This part holds the fixed end of the air cylinder that works a gripper's jaw. It stands out square from the inner face of an aluminium frame bar, 25 mm thick, which has a reamed 25 mm hole right through. The cylinder's eye is 20 mm wide with a 16 mm bore, its middle lies 75 mm from that face, and it must swivel freely but not slip off; a large M8 washer is at hand. The cylinder pushes or pulls across the part with up to 1,178 N. Nothing may project from the bar's outer face. Dust and washing down are normal, and 800 pieces a year are wanted.

It is a short cantilever: 1,178 N at 75 mm makes 88 N m at the bar's face. The shank is 23 mm thick there, with a modulus of 1,194 mm³, so it sees 74 MPa, which 304 carries with ease.

The root is 25.06 mm across and 25 mm long. It is pressed through the bar until flush, so the outer face stays clear and no nut can work loose. It goes in from the outer face, shank first, so the root's inner edge leads. Left square, and 0.06 mm larger than the hole, that edge would shave the aluminium and ease the fit. A lead-in 2 mm long at 15 degrees brings it down to 24 mm, so it enters freely, and 22 mm of the root's length still grips.

The shank ends in a shoulder 64.8 mm from the bar, 0.2 mm short of the eye. Beyond it, a 15.94 mm journal is 20.4 mm long, 0.4 mm more than the eye is wide. The washer therefore clamps against the journal's end and leaves the eye free to swivel. Its screw goes into an M8 thread, 17 mm deep.

All of it is round about one axis, so it is turned from bar and tapped. Stainless needs no coating that a swivelling eye would rub off.

The part in CadQuery (millimetres):

```python
"""Anchor stud."""

import cadquery as cq

PITCH = {4: 0.7, 5: 0.8, 6: 1, 8: 1.25, 10: 1.5, 12: 1.75, 16: 2, 20: 2.5, 24: 3}
BAR = (25, 60)
FRAME_X = 290
CYLINDER_X = 190
CYLINDER_EYE = 20


def tap_drill(size):
    return round(size - PITCH[size] + 0.01, 1)


def end_tap(size, depth, end):
    """The metal that a tapped hole takes away, down from the end."""
    r, core = size / 2, tap_drill(size) / 2
    drill_depth = depth + 2 * PITCH[size]
    return (
        cq.Workplane("XZ", origin=(0, 0, end))
        .polyline([(0, 1), (r, 1), (r, -depth), (core, -depth), (core, -drill_depth), (0, -drill_depth - 0.6 * core)])
        .close()
        .revolve(360, (0, 0, 0), (0, 1, 0))
    )


ANCHOR_GAP = FRAME_X - BAR[0] - CYLINDER_X - CYLINDER_EYE / 2 - 0.2
ANCHOR_D = 25  # pressed through the side bar until it is flush; the cylinder's 88 N m bend its shank with 74 MPa
ANCHOR_LEAD = (0.54, 2)  # depth and length, 15 degrees: on the root's inner edge, which enters the bar first and would shave it if square

lead = 0.8
root, shank, pin = (ANCHOR_D + 0.06) / 2, (ANCHOR_D - 2) / 2, 15.94 / 2
end = ANCHOR_GAP + CYLINDER_EYE + 0.4
depth, length = ANCHOR_LEAD

piece = (
    cq.Workplane("XZ")
    .polyline([
        (0, -BAR[0]),
        (root - lead, -BAR[0]),
        (root, -BAR[0] + lead),
        (root, -length),
        (root - depth, 0),
        (shank, 0),
        (shank, ANCHOR_GAP - lead),
        (shank - lead, ANCHOR_GAP),
        (pin, ANCHOR_GAP),
        (pin, end - lead),
        (pin - lead, end),
        (0, end),
    ])
    .close()
    .revolve(360, (0, 0, 0), (0, 1, 0))
)

result = piece.cut(end_tap(8, 17, end))
```
